Four of these brackets hold a baffle of about 0.4 kg inside a cryopump's copper radiation shield and lead its heat into the shield's wall at about 80 K. The wall is 250 mm across inside. Each baffle spoke is 12 mm wide and lies on 0.2 mm of indium foil, whose underside is 3.9 mm below the shield's rim; an M3 screw comes down through the spoke 111 mm from the axis, with no access for a nut. At worst, a quarter of the 22.5 W of room radiation entering the inlet passes through each bracket. Panels 153 mm across must pass between the four, and gas flows down beside the baffle, so they should block little of it. They work in high vacuum and are warmed to 70 °C; 1,200 are needed a year.

A small angle does the job: a foot under the spoke and a leg against the wall. Copper is chosen for the heat. With 5.6 W through a 12 x 3 mm section, the 14 mm from screw to wall costs about 5.6 x 0.014 / (500 W/m K x 36 mm²) = 4.4 K.

It is laser-cut and folded once, which needs no tooling of its own at 1,200 a year. The inner bend radius equals the 3 mm thickness, which suits soft copper.

The 24 mm leg keeps 18 mm of flat below the bend, so 12 x 18 mm is soldered to the shield. Over a width of 12 mm the round wall departs from the flat leg by only 0.14 mm, which solder fills, so the leg needs no curving.

The foot is 19 mm long and reaches 5.2 mm past the screw's centre. Its hole is tapped M3 through the full thickness, giving six threads and no loose nut. At 12 mm the bracket is no wider than the spoke above it, so it takes no further width from the gas.

The model, in CadQuery:

```python
"""Bracket, z up: x = 0 is the leg's back, 124.8 mm from the shield's axis, which lies towards -x; z = 0 is the foot's top, 3.9 mm below the shield's rim."""

import cadquery as cq

GAP = 0.4  # play where pipe and cut, rolled or spun edges are welded or soldered
SHIELD_ID = 250
BAFFLE_PCD = 222
BRACKET_W, BRACKET_T, BRACKET_FOOT, BRACKET_LEG, BRACKET_AT = 12, 3, 19, 24, (SHIELD_ID - GAP) / 2

bracket = (
    cq.Workplane("XZ")
    .polyline([(0, 0), (-BRACKET_FOOT, 0), (-BRACKET_FOOT, -BRACKET_T), (-BRACKET_T, -BRACKET_T),
               (-BRACKET_T, -BRACKET_LEG), (0, -BRACKET_LEG)])
    .close()
    .extrude(BRACKET_W / 2, both=True)
    .edges(cq.selectors.NearestToPointSelector((-BRACKET_T, 0, -BRACKET_T)))
    .fillet(BRACKET_T)
    .edges(cq.selectors.NearestToPointSelector((0, 0, 0)))
    .fillet(2 * BRACKET_T)
    .copyWorkplane(cq.Workplane("XY"))
    .pushPoints([(BAFFLE_PCD / 2 - BRACKET_AT, 0)])
    .hole(3)
)

result = bracket
```
